- Passes a spring's force to the tilting retainer that holds a piston pump's slippers on their swashplate.
- Datum: the centre of the retainer's hollow spherical seat, on the shaft's axis. The seat has a 23.55 mm radius, is nitrided steel, and reaches from 2.5 to 9.3 mm toward the swashplate, measured along its own axis. It tilts by up to 18°.
- Three 3 mm pins on a 21.7 mm radius push from 6 mm behind the centre, with 790 to 860 N in all.
- The shaft turns the guide through a spline (22 teeth, module 1.5, 25°, 34.5 mm outside). The guide slides 2.2 mm along it as the tilt changes.
- The barrel's sleeve, 40 mm outside, surrounds the shaft and comes up to 7.7 mm past the centre.
- 2,200 rpm in mineral oil, -25 to 90 °C; 3,000 a year.

The tilted retainer slides over this ball once every turn. Bronze runs well against its nitrided steel, and cast hollow bar saves drilling out the middle.

The outside is a sphere of 23.5 mm radius, 0.05 under the seat. It continues 6 mm behind the centre, because at 18° one side of the seat swings 4.9 mm behind it. The flat end there is also the ring on which the three pins push.

Inside, the barrel's sleeve needs most of the space. A 40.4 mm bore clears it by 0.2 mm all round and ends 8.5 mm past the centre, 0.8 beyond the sleeve's closest approach. That leaves a wall of 3.3 mm at the ball's equator.

Only the last 4 mm carry the spline. This is enough, since the guide transmits no driving torque to the pistons and just has to turn with the shaft and stay centred. The spline is open at both ends, so a broach cuts it in one pass.

The part in FreeCAD (millimetres):

```python
"""Ball guide."""

import math
import FreeCAD as App
import Part
from FreeCAD import Vector

SLEEVE_R = 20
HUB_SPLINE = (1.5, 22, 35.2, 31.5, 25)
SPLINE_PLAY = 0.1
GUIDE_R, GUIDE_Z, GUIDE_SKIRT = 23.5, (-6, 12.5), 14.5


def polar(r, angle):
    return Vector(r * math.cos(math.radians(angle)), r * math.sin(math.radians(angle)), 0)


def flank(spline, r, play=0):
    """Half the angle of an involute tooth at radius r."""
    module, teeth, angle = *spline[:2], math.radians(spline[4])
    pressure = math.acos(module * teeth / 2 * math.cos(angle) / r)
    return math.degrees((math.pi / 2 + play / module) / teeth + math.tan(angle) - angle - math.tan(pressure) + pressure)


def spline_points(spline, play=0):
    teeth, tip, root = spline[1:4]
    radii = [root / 2, (root + tip) / 4, tip / 2]
    tooth = [(r, -flank(spline, r, play)) for r in radii] + [(tip / 2, 0)] + [(r, flank(spline, r, play)) for r in reversed(radii)] + [(root / 2, 180 / teeth)]
    return [polar(r, a + 360 * k / teeth) for k in range(teeth) for r, a in tooth]


def spline_face(spline, play=0):
    points = spline_points(spline, play)
    edges = [
        Part.Arc(points[k], points[k + 1], points[(k + 2) % len(points)]).toShape()
        for k in range(0, len(points), 2)
    ]
    return Part.Face(Part.Wire(edges))


GUIDE_BORE = (2 * SLEEVE_R + 0.4, GUIDE_SKIRT)

low, high = GUIDE_Z
guide = Part.makeSphere(
    GUIDE_R,
    Vector(0, 0, 0),
    Vector(0, 0, 1),
    math.degrees(math.asin(low / GUIDE_R)),
    math.degrees(math.asin(high / GUIDE_R)),
    360,
)
diameter, depth = GUIDE_BORE
guide = guide.cut(Part.makeCylinder(diameter / 2, depth, Vector(0, 0, low)))

hub = spline_face(HUB_SPLINE, SPLINE_PLAY).translated(Vector(0, 0, -GUIDE_R))
guide = guide.cut(hub.extrude(Vector(0, 0, 2 * GUIDE_R)))

result = guide
Part.show(result)
```
